Each of a compressor's two cylinders needs a cover that leads air in and out. Take the centre of its lower face as zero, in mm. Below are a gasket and a valve plate of 150 diameter, with a suction port at x 14, y −19 and a delivery port at x 14, y 19. The delivery valve stands up 7.5 into the cover, between x −35 and 32 and y 9 and 29, with 8 mm corner radii. Two 4 mm pins at x −54, y −24 and −14 rise 3.1. Four M10 socket screws pass at 45° on a 124 circle. At y −75, height 25, an intake filter screws in with a G3/4 thread 15 long; at y 75, same height, an M26 × 1.5 hollow screw enters 15 deep and seals on a 32 mm copper ring. Delivery air reaches 11 bar and well over 200 °C. We make 800 a year.

Hot air and pressure inside, cooling air outside: grey iron suits both, and casting gives chambers and fins in one piece. At this number a sand pattern with one core is enough.

The inside is an 88 mm round room, 40 mm high, split by an 8 mm wall, so cold intake air stays apart from hot delivery air. The delivery half clears the valve's corners by about 1.5 mm. The roof is 7 mm thick; as a strip over the 40 mm half it sees 0.75 × 1.1 × (40 / 7)² = 27 MPa.

Flat bosses front and back carry the two threads, 18 mm deep, and are drilled on into the chambers. Four upright fins stand on the free sides. The screws sit on milled seats 22 mm up, within reach of a key. Outer walls and chambers have draft, and the joint face, the port faces and the screw seats are milled.

CAD program (CadQuery, mm):

```python
"""Cylinder head."""

from math import cos, radians, sin
import cadquery as cq

G34 = (26.441, 1.814)
M26 = (26, 1.5)
SIDES = (-1, 1)
DRAFT, STOCK = 1.5, 2.5  # castings: degrees, and machining stock a side
DOWEL_CLEAR = 4.5
HEAD_PCD = 124
VALVE_Y = 19
VALVE_PINS = [(-54, s * 5 - VALVE_Y) for s in SIDES]  # they hold the suction reed, and let plate, gaskets and head go on one way only
HEAD_D, HEAD_FLANGE, HEAD_BODY, HEAD_H, CHAMBER_D, CHAMBER_H, DIVIDER = 148, 10, 104, 47, 88, 40, 8
HEAD_SEAT, PORT_H, PORT_BOSS, PORT_Y, PORT_TAP, HEAD_FINS = 22, 25, 42, 75, 18, (-17, 17, 163, 197)


def polar(r, angle):
    return r * cos(radians(angle)), r * sin(radians(angle))


HEAD_SCREWS = [polar(HEAD_PCD / 2, a) for a in range(45, 360, 90)]


def chamber_outline():
    return (
        cq.Sketch()
        .circle(CHAMBER_D / 2)
        .rect(CHAMBER_D + 2, DIVIDER, mode="s")
        .vertices()
        .fillet(5)
    )


def head_casting():
    r, boss = HEAD_D / 2, PORT_BOSS / 2
    base = cq.Workplane("XY", origin=(0, 0, -STOCK))

    fin = base.center(r - 20, 0).rect(44, 7).extrude(HEAD_H + STOCK + 4, taper=DRAFT)
    fins = cq.Workplane("XY")
    for a in HEAD_FINS:
        fins = fins.add(fin.rotate((0, 0, 0), (0, 0, 1), a))
    fins = fins.combine()

    # the fins' outer edge
    outline = (
        cq.Sketch()
        .polygon([(0, -STOCK), (r, -STOCK), (r - 6, HEAD_H + 3), (0, HEAD_H + 3), (0, -STOCK)])
        .vertices(cq.selectors.BoxSelector((1, HEAD_H, -1), (r, HEAD_H + 10, 1)))
        .fillet(18)
    )
    fins = fins.intersect(cq.Workplane("XZ").placeSketch(outline).revolve(360, (0, 0, 0), (0, 1, 0)))

    # flange and dome
    outline = (
        cq.Sketch()
        .polygon([
            (0, -STOCK), (r + 0.4, -STOCK), (r, HEAD_FLANGE), (HEAD_BODY / 2, HEAD_FLANGE),
            (HEAD_BODY / 2 - 2, HEAD_H), (0, HEAD_H), (0, -STOCK),
        ])
        .vertices(cq.selectors.BoxSelector((1, 1, -1), (r + 10, HEAD_H + 10, 1)))
        .fillet(4)
    )
    dome = cq.Workplane("XZ").placeSketch(outline).revolve(360, (0, 0, 0), (0, 1, 0))

    port = (
        cq.Sketch()
        .polygon([
            (-boss - 1.5, -STOCK), (boss + 1.5, -STOCK), (boss, PORT_H + boss),
            (-boss, PORT_H + boss), (-boss - 1.5, -STOCK),
        ])
        .vertices(">Y")
        .fillet(boss - 2)
    )
    ports = cq.Workplane("XZ").placeSketch(port).extrude(PORT_Y + 5, both=True)

    screw_bosses = (
        cq.Workplane("XY")
        .polarArray(HEAD_PCD / 2 - 6.5, 45, 360, 4)
        .slot2D(12 + 25, 25)
        .extrude(HEAD_SEAT + 2, taper=2)
    )
    top_boss = cq.Workplane("XY", origin=(0, -26, HEAD_H - 2)).circle(13).extrude(6, taper=10)

    # suction chamber in front, delivery chamber behind
    chambers = base.placeSketch(chamber_outline()).extrude(CHAMBER_H + STOCK, taper=2)

    return fins.union(dome).union(ports).union(screw_bosses).union(top_boss).cut(chambers)


HEAD_PORTS = ((-1, G34, 24.5), (1, M26, 24.5))  # side, thread, tap drill

head = head_casting().intersect(
    cq.Workplane("XY").box(200, 2 * PORT_Y, 100, centered=(True, True, False))
)

screws = cq.Workplane("XY", origin=(0, 0, HEAD_SEAT)).pushPoints(HEAD_SCREWS)
head = head.cut(screws.circle(10).extrude(40))
head = head.cut(screws.circle(5.5).extrude(-(HEAD_SEAT + 1)))

head = head.cut(cq.Workplane("XY").pushPoints(VALVE_PINS).circle(DOWEL_CLEAR / 2).extrude(4))

for side, thread, drill in HEAD_PORTS:
    face = cq.Workplane(cq.Plane((0, side * PORT_Y, PORT_H), (1, 0, 0), (0, side, 0)))
    head = head.cut(face.circle(drill / 2).extrude(-(PORT_Y - 30)))
    head = head.cut(face.circle(thread[0] / 2).extrude(-PORT_TAP))

result = head
```
